This gear takes the drive from the last pinion of a small solar gearbox and turns the output shaft of a walking toy.

Measured along the shaft from the face of its collar:
- the shaft has a hexagon, 4.1 mm across flats, from 0 to 3.8 mm; the collar is 5.8 mm in diameter;
- the shaft's bearing boss begins at 4.1 mm, and the gear has to run free between collar and boss;
- the driving pinion's teeth span −1.3 to 1.7 mm. It has 9 teeth, module 0.5, 20°, profile shift +0.3, and its axis lies 10.25 mm from the shaft's.

The gear is pushed on by hand with no more than 40 N, and must not slip or wobble. It carries up to 12 mN m at about 30 rpm. Use is dry, with light grease. We need 100,000 a year.

A centre distance of 10.25 mm with a 9-tooth pinion gives 32 teeth, with a shift of −0.3 to match. Acetal suits the slow, greased mesh. At 12 mN m the tooth force is 12 / 8 = 1.5 N.

The toothed rim is 2 mm wide and covers all the pinion offers on this side of the collar. A hub of 6.6 mm diameter runs on to 4 mm. That leaves 0.1 mm to the bearing boss, and the long seat on the hexagon keeps the gear from wobbling.

The hexagonal hole has 0.1 mm of play at its walls. Three slim ribs on the flats grip with 0.15 mm of interference, so a hand can push the gear on while the flats carry the torque.

For moulding, the web is sunk to 1.2 mm, close to the 1.4 mm of rim under the teeth, so that both cool evenly. The pin gate is on the web, clear of the teeth.

The part in CadQuery (millimetres):

```python
"""Output gear."""

from math import acos, cos, degrees, pi, radians, sin, sqrt, tan
import cadquery as cq

DRAFT = 1
WALL = 1.2
FIT = 0.1  # play of a push fit's wall, on the diameter
CRUSH = 0.15
RIB_ANGLE, RIB_LAND, RIB_RAMP, RIB_L = 60, 0.04, 15, 4  # slim ribs: 10 to 30 N seats or draws a piece, and the wall sees under 20 MPa
LEAD_IN = 0.3
MODULE = 0.5
SHIFT = 0.3
DEDENDUM = 1.3
WHEEL_THINNING = 0.2
OUTPUT_TEETH = 32
OUTPUT_FACE, OUTPUT_HUB_D, OUTPUT_HUB_L, OUTPUT_HEX = 2, 6.6, 4, 4.1


def polar(length, angle):
    return (length * cos(radians(angle)), length * sin(radians(angle)))


def corner_radius(across_flats):
    return across_flats / sqrt(3)


def gear_outline(module, teeth, shift, dedendum=1.25, thinning=0.1):
    """Involute teeth of 20 degrees with round roots, thinned for backlash; one tooth points along +X."""
    pitch, pressure = module * teeth / 2, radians(20)
    base, tip, root = pitch * cos(pressure), pitch + module * (1 + shift), pitch - module * (dedendum - shift)
    foot = root + 0.2 * module
    start = max(base, foot)
    flank = (start + tip) / 2

    def half_angle(r):
        roll = acos(min(base / r, 1))
        return degrees((pi / 2 + 2 * shift * tan(pressure) - thinning) / teeth + tan(pressure) - pressure - tan(roll) + roll)

    step = 360 / teeth
    outline = cq.Workplane("XY").moveTo(*polar(foot, -half_angle(start)))
    for middle in (k * step for k in range(teeth)):
        if start > foot:
            outline = outline.lineTo(*polar(start, middle - half_angle(start)))
        outline = (
            outline
            .threePointArc(polar(flank, middle - half_angle(flank)), polar(tip, middle - half_angle(tip)))
            .threePointArc(polar(tip, middle), polar(tip, middle + half_angle(tip)))
            .threePointArc(polar(flank, middle + half_angle(flank)), polar(start, middle + half_angle(start)))
        )
        if start > foot:
            outline = outline.lineTo(*polar(foot, middle + half_angle(start)))
        outline = outline.threePointArc(polar(root, middle + step / 2), polar(foot, middle + step - half_angle(start)))
    return outline.close()


def wheel_outline(teeth):
    """The wheels take most of the backlash, so that the pinions' tips stay broad."""
    return gear_outline(MODULE, teeth, -SHIFT, DEDENDUM, WHEEL_THINNING)


def socket(d, depth, lead_in=LEAD_IN):
    """The room of a hexagonal hole that goes up from the XY plane, with a lead-in at its mouth."""
    hole = cq.Workplane("XY").polygon(6, 2 * corner_radius(d)).extrude(depth)
    mouth = cq.Workplane("XY").polygon(6, 2 * corner_radius(d + 2 * lead_in)).extrude(1.5 * lead_in, taper=45)
    return hole.union(mouth)


def crush_ribs(d, start, end, angles, crush=CRUSH):
    """Ribs round a peg of the size d, between two heights; each begins with a ramp."""
    crest, height, flank = (d - crush) / 2, 0.25, tan(radians(RIB_ANGLE / 2))
    half_width = RIB_LAND / 2 + height * flank
    plane = cq.Workplane("XY", origin=(0, 0, start))
    rib = (
        plane
        .polyline([(crest - RIB_LAND / 2 / flank, 0), (crest + height, -half_width), (crest + height, half_width)])
        .close()
        .extrude(end - start)
    )
    ribs = cq.Workplane("XY")
    for angle in angles:
        ribs = ribs.add(rib.rotate((0, 0, 0), (0, 0, 1), angle))
    ribs = ribs.combine()
    core = plane.circle(crest).extrude(end - start)
    ramp = plane.circle(crest + 0.15).extrude(0.2 / tan(radians(RIB_RAMP)), taper=RIB_RAMP)
    return ribs.cut(core).cut(ramp)


def push_socket(d, depth, lead_in=LEAD_IN, crush=CRUSH):
    """The room for a hexagonal peg of the size d: the wall has play; three straight ribs alone grip."""
    ribs = crush_ribs(d, max(lead_in, depth - RIB_L), depth, (90, 210, 330), crush)
    return socket(d + FIT, depth, lead_in).cut(ribs)


wheel = wheel_outline(OUTPUT_TEETH).extrude(OUTPUT_FACE)
recess = (
    cq.Workplane("XY", origin=(0, 0, WALL))
    .circle(MODULE * OUTPUT_TEETH / 2 - 2.2)
    .extrude(OUTPUT_FACE - WALL)
)
hub = cq.Workplane("XY").circle(OUTPUT_HUB_D / 2).extrude(OUTPUT_HUB_L, taper=DRAFT)

result = wheel.cut(recess).union(hub).cut(push_socket(OUTPUT_HEX, OUTPUT_HUB_L))
```
